This part holds the two 6204 bearings (47 mm outside, 14 mm wide) of a driven wheel on a reception robot, and sits on a 6 mm steel plate whose top is 10 mm below the axle's axis and which has an 82 mm wide gap under the axle. Along the axle from the inner bearing's inboard face, the bearings take up 0 to 14 and 44 to 58 mm with a loose spacer between their outer rings, a belt pulley ends 10 mm inboard, a 3 mm cap with four 4.5 mm holes on a 58 mm circle closes the outboard end at 58 mm, and the plate has M6 threads at 9 and 45 mm, 51 mm to either side of the axis. The wheel's middle is 46 mm outboard of the outer bearing's middle and may carry 515 N; ten housings are needed a year.

With the axis only 10 mm above the plate, a housing for 47 mm bearings cannot stand on top of it. So I make a pillow block whose round belly hangs through the gap, milled from 6061-T6 block.

One 47 mm bore runs from the outboard end to a 4 mm lip of 41 mm bore. Both bearings share that bore, so they line up, and lip, spacer and cap hold the outer rings. The lip leaves 6 mm to the pulley. The outer bearing takes 515 × 90 / 44 = 1,050 N.

The body is 68 mm across, which leaves 3.5 mm between the cap's M4 threads and the bore. The foot is 120 mm wide and 14 mm thick, and rests on 19 mm of plate at each side. Fillets of 11 mm blend belly into foot. They run out 39.8 mm from the axis, just inside the gap's edge at 41.

CAD program (build123d, mm):

```python
"""Axle housing. z runs outboard along the axle, with the inner bearing's inboard face at z = 143, and x points down.
The cradle is the steel plate that the housing sits on."""

import math
from build123d import *

WHEEL_R = 100
BEARINGS_X = (143, 187)
HOUSING_X, HOUSING_BOLTS_X, HOUSING_BOLTS_Y = (139, 201), (152, 188), 51
HOUSING_R, HOUSING_FOOT, CAP_BOLT_CIRCLE = 34, (120, 14), 58
WHEEL_BEARING = (20, 28.6, 47, 14)
CRADLE_Z = 84
CRADLE_T = 6
CRADLE_TOP = CRADLE_Z + CRADLE_T
CLEAR = {3: 3.4, 4: 4.5, 5: 5.5, 6: 6.6, 8: 9}


def ring_of(d, count, first=0, x=0, y=0):
    """Places on a pitch circle."""
    return [(x + d / 2 * math.cos(a := math.radians(first + 360 * k / count)), y + d / 2 * math.sin(a)) for k in range(count)]


def rounds(points, d, start, end, plane=Plane.XY, mode=Mode.ADD):
    """Round bosses on a plane, from start to end along its normal."""
    with BuildSketch(plane.offset(start)) as s:
        with Locations(*points):
            Circle(d / 2)
    extrude(s.sketch, end - start, dir=plane.z_dir, mode=mode)


def holes(points, d, start, end, plane=Plane.XY):
    rounds(points, d, start, end, plane, Mode.SUBTRACT)


def prism(sketch, start, end, plane=Plane.XY, mode=Mode.ADD):
    extrude(plane.offset(start) * sketch, end - start, dir=plane.z_dir, mode=mode)


def outline(points, r=0, grow=0):
    """A polygon, with its corners rounded."""
    with BuildSketch() as s:
        make_face(Wire.make_polygon(points).edges())
        if grow:
            offset(amount=grow, kind=Kind.INTERSECTION)
        if r:
            fillet(s.vertices(), r)
    return s.sketch


HOUSING_BOLTS = [(x, y) for x in HOUSING_BOLTS_X for y in (-HOUSING_BOLTS_Y, HOUSING_BOLTS_Y)]
BASE_DROP = WHEEL_R - CRADLE_TOP
CAP_BOLTS = ring_of(CAP_BOLT_CIRCLE, 4, 45)


def housing_outline():
    """A pillow block, whose belly hangs through the cradle; x points down from the axle."""
    with BuildSketch() as s:
        Circle(HOUSING_R)
        with Locations((BASE_DROP - HOUSING_FOOT[1] / 2, 0)):
            Rectangle(*HOUSING_FOOT[::-1])
        fillet([v for v in s.vertices() if HOUSING_R / 2 < abs(v.Y) < HOUSING_R], 11)
    return s.sketch


a, b = HOUSING_X
r = WHEEL_BEARING[2] / 2
with BuildPart() as p:
    prism(housing_outline(), a, b)
    revolve(Plane.XZ * outline([(0, a), (r - 3, a), (r - 3, BEARINGS_X[0]), (r, BEARINGS_X[0]), (r, b - 0.5), (r + 0.5, b), (0, b)]), Axis.Z, mode=Mode.SUBTRACT)
    holes([(y, x) for x, y in HOUSING_BOLTS], CLEAR[6], BASE_DROP - HOUSING_FOOT[1], BASE_DROP, Plane.YZ)
    holes(CAP_BOLTS, 4, b - 11, b)

result = p.part
```
